A lead screw moves a printer's head unit toward the wall, and its nut has to be joined to the sliding plate that carries the unit. The plate's upper edge is 10 mm wide and takes two M5 screws from above, 24 mm apart; their midpoint is the datum. The screw runs parallel to that edge, 69 mm across and 48 mm up. A fixed arm stands between them, 33 to 45 mm across, its top 5 mm below the edge. The nut has a 10.2 mm barrel and a 22 mm flange toward the wall, with M3 screws 16 mm apart. When drawn back, the unit must stop against the motor's mount, whose face is then 21 mm behind the datum. The drive pushes 200 N at its peak. An 8 mm lead also needs an M4 clip point here. Build 200 a year.

The nut lies beyond a fixed arm, so the block has to reach over it. I mill it from 6061-T6 as a step: a foot 32 mm high on the plate's edge, then a raised head round the screw. The underside is level across the arm, 5 mm above it, and slopes up only beyond.

The block is 42 mm long, with its rear face 21 mm behind the datum. That face is the travel stop, so no separate piece is needed.

The offset push twists the joint: 200 N × 69 mm = 13.8 N m, or 575 N at each of two screws 24 mm apart. M5 screws through the full foot can hold that by friction. At the step the neck is still about 27 mm thick.

The 10.4 mm bore clears the barrel by 0.1 mm all round. Two M3 threads in the front face hold the flange, and one M4 thread on the foot takes the clip.

The model, in build123d:

```python
"""Nut block. x points toward the wall, y across to the lead screw, z up; the brief's datum lies at (335, -45, 52)."""

from typing import NamedTuple
from build123d import *

PX = (1, 0, 0)
NX = (-1, 0, 0)
PY = (0, 1, 0)
PZ = (0, 0, 1)
NZ = (0, 0, -1)
CUT = Mode.SUBTRACT
FOOT = (Align.CENTER, Align.CENTER, Align.MIN)
PITCH = {2.5: 0.45, 3: 0.5, 4: 0.7, 5: 0.8, 6: 1, 8: 1.25, 10: 1.5}
TAP_DRILL = {2.5: 2.05, 3: 2.5, 4: 3.3, 5: 4.2, 6: 5, 8: 6.8, 10: 8.5}
CLEARANCE = {2.5: 2.9, 3: 3.4, 4: 4.5, 5: 5.5, 6: 6.6, 8: 9}
COUNTERBORE = {3: 6.5, 4: 8, 5: 10, 6: 11, 8: 14}
GAP_RANGE = (-10, 100)
ARM_STEP = 304
SLIDE_Y = (-50, -40)
SLIDE_Z = (-108, 52)
GAP_AXIS = (24, 100)
NUT_BLOCK_X, NUT_BLOCK_Y, NUT_BLOCK_STEP, NUT_BLOCK_TOP = (ARM_STEP - GAP_RANGE[0], 356), (-52, 40), (4, 84), 116


def facing(at, way, x_dir=None):
    """A place at a point, with its z along way."""
    return Location(Plane(origin=at, x_dir=x_dir, z_dir=way))


def across(way, at):
    """The sketch plane square to an axis: y and z across x, x and z across y, x and y across z."""
    return {PX: Plane.YZ.offset(at), PY: Plane.XZ.offset(-at), PZ: Plane.XY.offset(at)}[way]


def profile(way, span, corners, mode=Mode.ADD):
    """Extrudes a polygon along an axis; a third number rounds that corner."""
    with BuildSketch(across(way, min(span))) as sketch:
        Polygon(*[c[:2] for c in corners], align=None)
        for u, v, radius in (c for c in corners if len(c) == 3):
            fillet(sketch.vertices().sort_by_distance((u, v, 0))[0], radius)
    extrude(sketch.sketch, abs(span[1] - span[0]), dir=way, mode=mode)


def rods(starts, way, d, length, mode=Mode.ADD):
    with Locations(*[facing(p, way) for p in starts]):
        Cylinder(d / 2, length, align=FOOT, mode=mode)


def bores(starts, way, d, depth):
    rods(starts, way, d, depth, CUT)


CAP = "ISO4762"
BUTTON = "ISO7380"
SUNK = "ISO10642"
HERE = (Location(),)


class Screws(NamedTuple):
    """A pattern of like screws. grip: what they clamp; through: the tapped wall, if the hole passes it; sunk: depth of a counterbore."""
    kind: str
    d: float
    length: float
    way: tuple
    heads: list
    grip: float
    through: float = 0
    sunk: float = 0

    def places(self, frames=HERE, depth=0):
        """At each head, or so much deeper, with z along the shank."""
        return [f * facing(Vector(h) + Vector(self.way) * depth, self.way) for f in frames for h in self.heads]


def clear(screws, frames=HERE):
    """Clearance holes, countersunk or counterbored as the heads ask."""
    hole = CLEARANCE[screws.d] / 2
    with Locations(*screws.places(frames)):
        Cylinder(hole, screws.grip, align=FOOT, mode=CUT)
        if screws.kind == SUNK:
            Cone(1.12 * screws.d, hole, 1.12 * screws.d - hole, align=FOOT, mode=CUT)
    if screws.sunk:
        with Locations(*screws.places(frames, -screws.sunk)):
            Cylinder(COUNTERBORE[screws.d] / 2, screws.sunk, align=FOOT, mode=CUT)


def tap(screws, frames=HERE):
    """Tapped holes: through a wall, or blind with two spare pitches and the tap drill three beyond."""
    thread = screws.through or screws.length - screws.grip + 2 * PITCH[screws.d]
    with Locations(*screws.places(frames, screws.grip)):
        Cylinder(screws.d / 2, thread, align=FOOT, mode=CUT)
        if not screws.through:
            Cylinder(TAP_DRILL[screws.d] / 2, thread + 3 * PITCH[screws.d], align=FOOT, mode=CUT)


NUT_BLOCK_SCREWS = Screws(CAP, 5, 45, NZ, [(x, sum(SLIDE_Y) / 2, NUT_BLOCK_STEP[1]) for x in (NUT_BLOCK_X[0] + 9, NUT_BLOCK_X[1] - 9)], NUT_BLOCK_STEP[1] - SLIDE_Z[1])
NUT_SCREWS = Screws(CAP, 3, 10, NX, [(NUT_BLOCK_X[1] + 3.5, GAP_AXIS[0] + u, GAP_AXIS[1]) for u in (-8, 8)], 3.5)
CLIP_SCREW = Screws(BUTTON, 4, 8, NZ, [(NUT_BLOCK_X[1] - 8, -28, NUT_BLOCK_STEP[1] + 1)], 1)

(y0, y1), (step_y, step_z) = NUT_BLOCK_Y, NUT_BLOCK_STEP
with BuildPart() as part:
    profile(PX, NUT_BLOCK_X, [(y0, SLIDE_Z[1]), (step_y, SLIDE_Z[1], 10), (y1, step_z, 10), (y1, NUT_BLOCK_TOP, 4), (step_y, NUT_BLOCK_TOP, 4), (step_y, step_z, 8), (y0, step_z)])
    bores([(NUT_BLOCK_X[0], *GAP_AXIS)], PX, 10.4, NUT_BLOCK_X[1] - NUT_BLOCK_X[0])
    clear(NUT_BLOCK_SCREWS)
    tap(NUT_SCREWS)
    tap(CLIP_SCREW)

result = part.part
```
